- Job: closes the output end of a 20 mm stepper motor, carries its front bearing and mounts the motor. 400 a year.
- Datum: the mounting face, z = 0, motor above it.
- Below: a 4 mm plate with a 15 mm bore. Four M2 screws on a 16 mm square come up through it, to z = 2.3.
- Above: the stator, 20 mm square, starts at z = 6. Its honed bore is 11.6 mm. Four M2 tie screws on the same 16 mm square come down to z = 3.5.
- Winding ends hang 2.1 mm below the stator, between a 12.2 mm circle and an octagon 17.6 mm across flats.
- Bearing: 10 mm outside, 4 mm wide, from z = -0.5 to 3.5; its outer ring is 8.6 mm inside. It must take 30 N of thrust both ways.
- The rotor starts at z = 7.5 and runs with an air gap of only 0.05 mm.
- A wall stands 11.5 mm from the axis on one side.

The air gap rules this piece: the bearing has to run true to the stator's bore, not to its outside. So the cap has a spigot, 11.59 mm across and 1 mm high, that enters the bore and is held within 0.02 mm of the bearing seat.

I mill it from 6061 bar, inner side first, and keep the fits free of the anodising. The seat is 10.02 mm, a gap for retaining compound, which carries upward thrust. Downward thrust rests on a 1 mm floor whose 8.5 mm hole leaves a lip that touches only the outer ring.

The pilot is 14.97 x 1.5 mm for the plate's bore. A channel 2.4 mm deep around the spigot clears the winding ends by 0.3 mm. Both sets of screws share four through-threads, M2: the tie screws enter 2.5 mm, the mounting screws 2.3 mm, and 1.2 mm stays between their tips.

The model, in FreeCAD:

```python
"""Front cap. Origin on the mounting face. Tie screws and mounting screws share its four M2 threads."""

import math

import FreeCAD as App
import Part
from FreeCAD import Vector

FIT = 0.03  # clearance of pilots and sliding fits, taken off the shaft
CLOSE_FIT = 0.01  # likewise, of the spigot
BOND_GAP = 0.02  # play of a seat that is filled with retaining compound
LEAD_IN = 0.3
SMALL_LEAD_IN = 0.2
M2 = 2
FRAME, FRAME_CHAMFER, BOLT_SQUARE = 20, 1, 16
PILOT_D, PILOT_H = 15, 1.5
FRONT_CAP_H = 6
STACK_L = 25.5
SPIGOT_H = 1  # centres the cap in the stator's bore
COIL_ROOM_AF, COIL_ROOM_DEPTH, POCKET_R = 18, 2.4, 1.5
FRONT_HOLE_D = 8.5
STATOR_BORE = 11.6
SPIGOT_D = STATOR_BORE - CLOSE_FIT
POLES = 8
CUP_L = 11
CUP_GAP = 0.5
BEARING_D = 10
BEARING_W = 4
FRONT_SEAT_D = BEARING_D + BOND_GAP  # the front bearing is bonded in and takes the thrust both ways; the rear one floats
SHOULDER_L = 4
ROTOR_Z = FRONT_CAP_H + STACK_L / 2
CORE_L = 2 * CUP_L + CUP_GAP
CORE_Z = ROTOR_Z - CORE_L / 2
SHOULDER_Z = CORE_Z - SHOULDER_L
FRONT_BEARING_Z = SHOULDER_Z - BEARING_W


def upright_edges(shape):
    return [e for e in shape.Edges if e.BoundBox.ZLength > 1]


def edges_at(shape, z):
    return [e for e in shape.Edges if abs(e.CenterOfMass.z - z) < 1e-3]


def octagon(across_flats, z):
    r = across_flats / 2 / math.cos(math.pi / POLES)
    angles = [(2 * i + 1) * math.pi / POLES for i in range(POLES)]
    points = [Vector(r * math.cos(a), r * math.sin(a), z) for a in angles]
    return Part.Face(Part.makePolygon(points + points[:1]))


def motor_frame(height):
    frame = Part.makeBox(FRAME, FRAME, height, Vector(-FRAME / 2, -FRAME / 2, 0))
    return frame.makeChamfer(FRAME_CHAMFER, upright_edges(frame))


def coil_room():
    """The channel in a cap that takes the ends of the coils."""
    # the spigot fills the middle
    room = octagon(COIL_ROOM_AF, FRONT_CAP_H - COIL_ROOM_DEPTH).extrude(Vector(0, 0, COIL_ROOM_DEPTH))
    return room.makeFillet(POCKET_R, upright_edges(room))


BOLTS = [(sx * BOLT_SQUARE / 2, sy * BOLT_SQUARE / 2) for sx, sy in ((1, 1), (-1, 1), (-1, -1), (1, -1))]

spigot_top = FRONT_CAP_H + SPIGOT_H
cap = motor_frame(FRONT_CAP_H).cut(coil_room())
cap = cap.fuse(Part.makeCylinder(SPIGOT_D / 2, spigot_top))
cap = cap.fuse(Part.makeCylinder((PILOT_D - FIT) / 2, PILOT_H, Vector(0, 0, -PILOT_H))).removeSplitter()
cap = cap.makeChamfer(LEAD_IN, edges_at(cap, -PILOT_H))

cap = cap.cut(Part.makeCylinder(FRONT_SEAT_D / 2, spigot_top - FRONT_BEARING_Z, Vector(0, 0, FRONT_BEARING_Z)))
cap = cap.makeChamfer(SMALL_LEAD_IN, edges_at(cap, spigot_top))

through = PILOT_H + spigot_top
cap = cap.cut(Part.makeCylinder(FRONT_HOLE_D / 2, through, Vector(0, 0, -PILOT_H)))
for x, y in BOLTS:
    cap = cap.cut(Part.makeCylinder(M2 / 2, through, Vector(x, y, -PILOT_H)))

result = cap
Part.show(result)
```
